One wheel of a three-wheel carriage must be adjustable toward the rail, by at least 0.5 mm either way, to take out play. This piece sets it. We need 300 a year.

Datum: a reamed 7.2 mm hole in the 3 mm carriage plate, and the plate's underside. The piece turns in that hole. Below the plate it holds a 10 mm steel shim, and with it the wheel, at 6.0 mm down. An M5 screw passes through from above, its 9 mm head bearing on the plate, and clamps everything once the wheel is set.

The user turns the piece with a common spanner, 2 mm thick, that slides in just under the plate through a gap 2.5 mm high. A fork 13 mm wide surrounds the piece, and it must turn freely there. It will be reset many times, so the spanner faces must not round off. Indoor use.

An off-centre bore turns rotation into wheel movement. A throw of 0.6 mm gives 0.6 mm either way.

Starting from 10 mm hexagon bar gives the spanner faces for nothing. Stainless 303 machines freely and keeps its corners better than aluminium would. The hexagon is 11.5 mm over its corners, so it turns inside the 13 mm fork. It is 6 mm tall, which sets the wheel's height.

The spigot is turned to 7.15 mm, a slip fit in the plate. It is 2.5 mm long, so it ends 0.5 mm below the plate's top and the screw clamps the plate against the hexagon, not the spigot. The bore is then drilled and reamed to 5.05 mm in an offset jig, displaced toward a flat.

The thin spot is the spigot's wall on that side: 3.575 - 0.6 - 2.525 = 0.45 mm, and only 0.15 mm at the very tip, where the 0.3 mm chamfer comes off it. It only locates and carries no clamping load.

The model, in build123d:

```python
"""Eccentric spacer, spigot up. z = 0 is the face that bears on the shim; the plate's underside is at z = 6."""

import math
from build123d import *

SPACER_H = 6
SPACER_EDGE = 0.3
ECCENTRIC_AF = 10
ECCENTRIC_SPIGOT_D = 7.15  # slip fit in the carriage plate
ECCENTRIC_SPIGOT_H = 2.5
ECCENTRIC_BORE = 5.05  # reamed
ECCENTRIC_THROW = 0.6
ECCENTRIC_CONE = 30  # the chamfer over the hexagon's corners

flat, corner, spigot = ECCENTRIC_AF / 2, ECCENTRIC_AF / math.sqrt(3), ECCENTRIC_SPIGOT_D / 2
cone, top = (corner - flat) * math.tan(math.radians(ECCENTRIC_CONE)), SPACER_H + ECCENTRIC_SPIGOT_H
with BuildPart() as eccentric:
    with BuildSketch(Plane.XZ):
        Polygon((0, 0), (flat, 0), (corner, cone), (corner, SPACER_H - cone), (flat, SPACER_H), (spigot, SPACER_H), (spigot, top - SPACER_EDGE), (spigot - SPACER_EDGE, top), (0, top), align=None)
    revolve(axis=Axis.Z)
    with BuildSketch():
        RegularPolygon(flat, 6, major_radius=False)
    extrude(amount=top, mode=Mode.INTERSECT)
    with Locations((0, ECCENTRIC_THROW, top)):  # toward a flat, so that a corner faces the spanner at the middle setting
        Hole(ECCENTRIC_BORE / 2)

result = eccentric.part
```
